- Ten a year are needed of the piece that holds a removable camera mast on the shelf of a robot's turret.
- Shelf: 12.7 mm weldable aluminium plate, level. Its top is the datum for heights.
- The mast ends in an upright flat arm, 15.9 mm thick and 76 mm high, whose lower edge is 27 mm above the shelf. It has four M8 threads, 40 mm apart lengthwise, at heights of 46 and 81 mm.
- The mast's centre line lies 108 mm behind the middle of these threads, and 103 mm to the side of the arm's bolting face.
- Load: 500 N in any direction, 300 mm above the shelf, from the 10 kg mast on rough ground.
- Outdoors and underground, wet.

The mast must come off with four bolts, and the shelf can be welded. So the bracket is a plain upright plate, welded to the shelf and bolted flat against the mast's arm. It is plasma-cut from 15.88 mm 6061-T6 and drilled.

The worst push is across the plate: 500 N at 300 mm makes 150 N m at the weld. On a foot of 76 × 15.88 mm that is 47 MPa. The mast stands 108 mm behind the bolts, so the same push also twists the foot with 54 N m, which is 10 MPa of shear; together they count as 50 MPa. Welded 6061 yields at about 110 MPa beside the bead, so the plate is this thick for the weld's sake.

It is 105 mm high, just above the top of the arm, so that the arm bears on it over its full height. The four 9 mm holes let the M8 bolts pass into the arm's threads, with their centres 17 mm or more from the side edges.

The part in build123d (millimetres):

```python
"""Mast bracket, in the turret's axes: x runs forward and z up, with the shelf's top at z = 681. The mast's arm bolts to the face at y = 46.88."""

import math
from itertools import product as combine
from build123d import *

Y = Vector(0, 1, 0)
plate_16 = 15.88
clearance = {3: 3.4, 4: 4.5, 5: 5.5, 6: 6.6, 8: 9, 10: 11, 12: 13.5, 14: 15.5}


def grid(xs, ys, zs):
    """Points at every combination of the given coordinates."""
    return list(combine(*(v if isinstance(v, (list, tuple)) else [v] for v in (xs, ys, zs))))


arm_deep = 76.2
shelf_top = 681
bracket_x = (-227, -151)
bracket_y = 31
mast_arm_z = 708
mast_bolts = grid([-210, -170], bracket_y, [727, 762])


def drilled(points, way):
    """Places on a face that looks along way."""
    return Locations(*(Plane(tuple(p), z_dir=way) for p in points))


def holes(points, way, d, depth):
    with drilled(points, way):
        Cylinder(d / 2, depth, align=(Align.CENTER, Align.CENTER, Align.MAX), mode=Mode.SUBTRACT)


def outline(corners):
    """A face through corners (u, v) or (u, v, radius)."""
    face = Face(Wire.make_polygon([p[:2] for p in corners]))
    for u, v, radius in (p for p in corners if len(p) > 2):
        face = face.fillet_2d(radius, [min(face.vertices(), key=lambda w: math.dist((w.X, w.Y), (u, v)))])
    return face if face.normal_at().Z > 0 else -face


def oblong(us, vs, radius=0):
    return outline([(u, v, radius) if radius else (u, v) for u, v in ((us[0], vs[0]), (us[1], vs[0]), (us[1], vs[1]), (us[0], vs[1]))])


def side_plane(y):
    """A sketch plane of x and z at y; it is extruded toward -y."""
    return Plane.XZ.offset(-y)


with BuildPart() as bracket:
    extrude(side_plane(bracket_y + plate_16) * oblong(bracket_x, (shelf_top, mast_arm_z + arm_deep + 2)), plate_16)
    holes(mast_bolts, -Y, clearance[8], plate_16)

result = bracket.part
```
